- Upright of a turning pipette stand. It joins sixteen removable holders to a central spindle. Heights are from the axis of a cross pin.
- The 10 mm spindle runs right through. The pin, 3 × 16 mm, carries and drives the column.
- The fixed stem below is 22 mm across and ends at −6.5 mm; a collar on it, 18.8 mm across, rises to −3.5 mm.
- Holders hang at eight places, 45° apart, two keys stacked in each from +168.5 mm. A key is 8.5 mm high, with a neck 6 mm wide, and grips a wall lying between radii of 15.2 and 18.6 mm that thins upward by 0.7° a face.
- A screwed handle comes down to +186 mm with a skirt 34.6 mm inside.
- Loads: 2.5 N a place at 86.5 mm radius, 15 N down from a hand at 119 mm, and 0.7 N m while the handle is tightened.
- Spills enter from above. 5 to 40 °C, ethanol wipes. 10,000 a year.

Keys that drop in from above ask for slots open at the top. These lie along the draw of a long moulding core, so the column is one ABS moulding, widening from 22 mm at its foot to 37.2 mm at the crown, with a wall of 2.5 to 3.4 mm between its floor and the slots.

The slots leave eight fingers with the taper that the keys need. The fingers run on 4 mm into the handle's skirt, thinned to about 1.6 mm, and a small rib on each touches its bore, so a loaded key cannot spread them. Chamfers and flared mouths lead the keys in.

At the foot, a boss grips the spindle by three ribs, each 0.03 mm tight. Its end is forked over the pin, which takes both weight and torque, so the grip need not.

The skirt round the fixed collar has 0.4 mm of gap a side and hangs below the collar's top, so liquid running down outside passes by. What collects on the floor inside leaves through a 3 mm drain at that level.

The part in build123d (millimetres):

```python
"""Column. Widens from the waist to the crown, whose fingertips go into the handle's skirt.
Its foot lies at z = 0, 6 mm below the cross pin's axis; HUB_BOSS_TOP, PIN_Z and the other constants that end in _Z count from the bench."""

from math import cos, radians, sin, tan
from build123d import *

STATIONS = 8
PITCH = 360 / STATIONS
WALL = 2.5
DRAFT = 0.7
WAIST_R, WAIST_Z, SEAM = 11, 136, 0.5
UPSTAND_R, UPSTAND_H, UPSTAND_GAP = 9.4, 3, 0.4  # stands inside the column's skirt and keeps spills off the bearing
SEAT_TIGHT, SEAT_RIBS, SEAT_RIB_W, SEAT_RIB_H = 0.2, 6, 0.8, 0.3
BAR_D = 10
PIN_D = 3
PIN_L = 16
PIN_Z = 142.5
HUB_Z, KEY_H = 319.5, 8.5  # where the two tiers meet
CAP_GAP = 0.5  # between keys and handle, in which the column grows when warm
CROWN_Z, HANDLE_Z = HUB_Z - KEY_H, HUB_Z + KEY_H + CAP_GAP
COLUMN_Z = WAIST_Z + SEAM
COLUMN_CONE = (13.6, 80)  # radius and height at which its curve runs into a cone
CROWN_R, CROWN_BORE_R, FINGER_EDGE, FINGERTIP_R, FINGERTIP_H, TIP_RIB_R, LEAD_IN = 18.6, 15.2, 0.8, 17.1, 4, 0.8, 0.6
HUB_BOSS_D, HUB_BOSS_TOP, HUB_RIBS, HUB_TIGHT = 13.8, 156, 3, 0.06
FORK_Z, FORK_SPREAD = WAIST_Z + UPSTAND_H + 1, 4  # the boss's lower end is forked over the cross pin
FLOOR_Z, DRAIN_D = PIN_Z + PIN_D / 2 + 0.5 + WALL, 3  # the column's floor, and its drain at the back
KEY_W = 6
KEY_PLAY = 0.05
SKIRT_PLAY = 0.2
UP = (Align.CENTER, Align.CENTER, Align.MIN)


def lean(height):
    """What the draft comes to over a height."""
    return height * tan(radians(DRAFT))


def heading(slope):
    return Vector(cos(radians(slope)), sin(radians(slope)))


def ribbed_seat(d, depth, tight=SEAT_TIGHT, ribs=SEAT_RIBS):
    """A drafted pocket whose straight crush ribs grip the spindle"""
    r = (d - tight) / 2
    with BuildPart() as seat:
        Cone(r + SEAT_RIB_H, r + SEAT_RIB_H + lean(depth), depth, align=UP)
        with BuildSketch():
            with PolarLocations(r, ribs):
                Rectangle(2, SEAT_RIB_W)
            Circle(r, mode=Mode.SUBTRACT)
        extrude(amount=depth - 1, mode=Mode.SUBTRACT)
    return seat.part


def finger_plan(height, wider=0, deeper=0):
    """A finger of the crown at a height over the slots' floor, or the room for it in a key"""
    side = KEY_W / 2 + KEY_PLAY + lean(height) - wider
    apex = Vector(side / tan(radians(PITCH / 2)), side)
    with BuildSketch() as plan:
        Polygon(apex, apex + heading(0) * CROWN_R, apex + heading(PITCH) * CROWN_R, align=None)
        Circle(CROWN_R - lean(height), mode=Mode.INTERSECT)
        Circle(CROWN_BORE_R + lean(height) - deeper, mode=Mode.SUBTRACT)
        fillet(plan.vertices().sort_by_distance((0, 0, 0))[:2], FINGER_EDGE - lean(height))
    return plan.sketch


def fork_slot():
    """The cross pin's bed in the column's boss"""
    with BuildPart() as slot:
        with BuildSketch(Plane.XZ):
            with BuildLine():
                bed = CenterArc((0, PIN_Z - COLUMN_Z), PIN_D / 2, FORK_SPREAD, 180 - 2 * FORK_SPREAD)
                Polyline(bed @ 1, bed @ 1 + heading(270 - FORK_SPREAD) * PIN_D, bed @ 0 + heading(270 + FORK_SPREAD) * PIN_D, bed @ 0)
            make_face()
        extrude(amount=PIN_L / 2 + 0.5, both=True)
    return slot.part


def drain(length):
    """The hole that leads from beside the column's boss out through its wall"""
    with BuildPart() as hole:
        with Locations(Location((-HUB_BOSS_D / 2 - 0.5, 0, FLOOR_Z - COLUMN_Z + DRAIN_D / 2 - 0.4), (0, -90, 0))):
            Cone(DRAIN_D / 2, DRAIN_D / 2 + 4 * lean(length), length, align=UP)
    return hole.part


fork, floor, boss, crown, skirt = (z - COLUMN_Z for z in (FORK_Z, FLOOR_Z, HUB_BOSS_TOP, CROWN_Z, HANDLE_Z))
tip, foot_r, skirt_r, boss_r = skirt + FINGERTIP_H, WAIST_R - WALL + 0.2, UPSTAND_R + UPSTAND_GAP, HUB_BOSS_D / 2
tip_r, tip_bore = FINGERTIP_R - lean(FINGERTIP_H), CROWN_BORE_R + lean(tip - crown)
with BuildPart() as column:
    with BuildSketch(Plane.XZ):
        with BuildLine():
            for start, end in (((WAIST_R, 0), COLUMN_CONE), ((foot_r, floor), Vector(COLUMN_CONE) - (WALL, 0))):
                foot = Line(start, Vector(start) + heading(89) * (boss - start[1]))
                TangentArc(foot @ 1, end, tangent=heading(89))
            Polyline(COLUMN_CONE, (CROWN_R, crown), (CROWN_BORE_R, crown), Vector(COLUMN_CONE) - (WALL, 0))
            Polyline((foot_r, floor), (boss_r, floor), (boss_r - 0.15, boss), (0, boss), (0, fork), (PIN_L / 2 - 0.1, fork), (PIN_L / 2, floor - WALL),
                     (skirt_r - 0.1, floor - WALL), (skirt_r, 0), (WAIST_R, 0))
        make_face()
    revolve(axis=Axis.Z)
    with Locations((0, 0, fork)):
        add(ribbed_seat(BAR_D, boss - fork, HUB_TIGHT, HUB_RIBS), mode=Mode.SUBTRACT)
        Cone(BAR_D / 2 + LEAD_IN, BAR_D / 2 - LEAD_IN, 3 * LEAD_IN, align=UP, mode=Mode.SUBTRACT)
    add(fork_slot(), mode=Mode.SUBTRACT)
    add(drain(2 * WALL), mode=Mode.SUBTRACT)
    with BuildSketch(Plane.XY.offset(crown)), PolarLocations(0, STATIONS):
        add(finger_plan(0))
    extrude(amount=tip - crown, taper=DRAFT)
    with BuildSketch(Plane.XZ):  # a sloping shoulder and chamfers lead the keys in
        Polygon((CROWN_R, skirt - 2), (CROWN_R, tip), (tip_r - 0.4, tip), (tip_r, tip - LEAD_IN), (FINGERTIP_R, skirt - CAP_GAP), align=None)
        Polygon((tip_bore - LEAD_IN, tip - 2 * LEAD_IN), (tip_bore + LEAD_IN, tip), (tip_bore - LEAD_IN, tip), align=None)
    revolve(axis=Axis.Z, mode=Mode.SUBTRACT)
    with BuildSketch(Plane.XY.offset(tip - 2)), PolarLocations(CROWN_R - 1, STATIONS):  # the slots' mouths flare
        Rectangle(8, KEY_W)
    extrude(amount=2, taper=-25, mode=Mode.SUBTRACT)
    with PolarLocations(FINGERTIP_R + SKIRT_PLAY - TIP_RIB_R, STATIONS, PITCH / 2), Locations((0, 0, skirt - 1)):  # each fingertip leans on the skirt by a rib
        Cone(TIP_RIB_R - lean(1), TIP_RIB_R - lean(FINGERTIP_H + 1), FINGERTIP_H, align=UP)

result = column.part
```
